Background: the rear end of a handheld telescopic pole needs closing, and it carries a threaded brass insert by which the pole stands upright on a stand.

Datum: the end face of the pole's tube.

- Tube: 30 mm outside, 28 mm bore, with two opposite ribs along the bore, 2 mm wide and 0.7 mm high.
- Insert: on the axis, 13.5 mm across and 13 mm long, with a 12 mm waist 3 mm long at mid-length. Its outer end is flush with the pole's rear face, and its through hole must stay open as an air vent.
- A sliding tube's tail comes to 21 mm inside the datum.
- A foam grip with a 29 mm bore is pushed on over the tube and this piece, and must lie smooth.
- Loads: 25 N of weight, 2 N m when screwed on by hand, knocks on the floor.
- Quantity: 30,000 a year.

Glass-filled nylon (PA6-GF30) moulded round the insert holds it without a second joint and takes knocks. The plastic fills the insert's waist, so it can't pull out.

A 3 mm flange of the tube's own 30 mm diameter sits against the tube's end. The spigot is 27.7 mm across at the flange, leaving 0.15 mm all round for epoxy (0.36 mm at its drafted inner end), and 20 mm long, which stops 1 mm short of the sliding tube. Two grooves, 2.4 mm wide and 0.7 mm deep, clear the tube's ribs.

A solid plug would sink and warp, so it is hollow: a spigot wall 2 mm thick at the flange, 2 mm of plastic round the insert, and six 1.5 mm ribs that tie the two together. The 3 mm flange carries most of the screwing torque. The ribs lie clear of the grooves. The spigot and the ribs have 0.6 degrees of draft for a straight pull.

The flange has a flat 1 mm deep on its rim. The gate goes there, so its stub stays inside the 30 mm outline and doesn't press into the foam.

The model, in CadQuery:

```python
"""Butt plug. z = 0 is the pole's rear face, 3 mm outside the tube's end face, and z runs into the tube."""

from math import radians, tan
import cadquery as cq

DRAFT_ANGLE = 0.6  # degrees
DRAFT = tan(radians(DRAFT_ANGLE))
PLUG_GLUE = 0.15
ROOT_R = 0.6  # inside corners of mouldings
BASE_D = 30
WALL = 1
KEY_W = 2
KEY_H = 0.7
SHELL_GAP = KEY_W + 0.4
STUD_D = 9.525
PLUG_FLANGE, PLUG_L, PLUG_WALL, PLUG_RIBS, RIB_T = 3, 23, 2, 6, 1.5
PLUG_FLAT = 1  # on the flange's rim: keeps the gate's vestige inside the grip's bore
INSERT_D, INSERT_L, WAIST_D, WAIST_L = 13.5, 13, 12, 3  # tapped 3/8-16 UNC, for an upright stand or a counterweight


def make_butt_insert():
    """Waisted against pulling out, and knurled against turning (the knurl isn't drawn)"""
    waist = (
        cq.Workplane("XY", origin=(0, 0, (INSERT_L - WAIST_L) / 2))
        .circle(INSERT_D / 2).circle(WAIST_D / 2).extrude(WAIST_L)
    )
    return cq.Workplane("XY").circle(INSERT_D / 2).circle(STUD_D / 2).extrude(INSERT_L).cut(waist)


spigot, boss, lean = BASE_D / 2 - WALL - PLUG_GLUE, INSERT_D / 2 + PLUG_WALL, (PLUG_L - PLUG_FLANGE) * DRAFT
plug = (
    cq.Workplane("XZ")
    .polyline([
        (WAIST_D / 2, 0), (BASE_D / 2, 0), (BASE_D / 2, PLUG_FLANGE), (spigot, PLUG_FLANGE), (spigot - lean, PLUG_L),
        (spigot - PLUG_WALL + lean, PLUG_L), (spigot - PLUG_WALL, PLUG_FLANGE), (boss + lean, PLUG_FLANGE),
        (boss, INSERT_L), (WAIST_D / 2, INSERT_L)])
    .close()
    .revolve(360, (0, 0, 0), (0, 1, 0))
)
plug = (
    plug.edges("%CIRCLE")
    .filter(lambda e: abs(e.Center().z - PLUG_FLANGE) < 1e-3 and e.radius() < spigot - PLUG_WALL / 2)
    .fillet(ROOT_R)
)

# ribs tie the boss to the spigot
ribs = (
    cq.Workplane("XY", origin=(0, 0, PLUG_FLANGE))
    .polarArray((boss + spigot - PLUG_WALL) / 2, 0, 360, PLUG_RIBS)
    .rect(spigot - boss, RIB_T)
    .extrude(INSERT_L - PLUG_FLANGE, taper=DRAFT_ANGLE)
)

# grooves for the tube's keys
groove = (
    cq.Workplane("XY", origin=(0, spigot, PLUG_FLANGE))
    .rect(SHELL_GAP, 2 * KEY_H)
    .workplane(offset=PLUG_L - PLUG_FLANGE)
    .rect(SHELL_GAP + 2 * lean, 2 * (KEY_H + lean))
    .loft(ruled=True)
)

flat = (
    cq.Workplane("XY", origin=(BASE_D / 2 - PLUG_FLAT, 0, 0))
    .box(BASE_D, 2 * BASE_D, 3 * PLUG_L, centered=(False, True, True))
)

result = (
    plug.union(ribs)
    .cut(groove)
    .cut(groove.mirror("XZ"))
    .cut(flat)
    .cut(make_butt_insert())
)
```
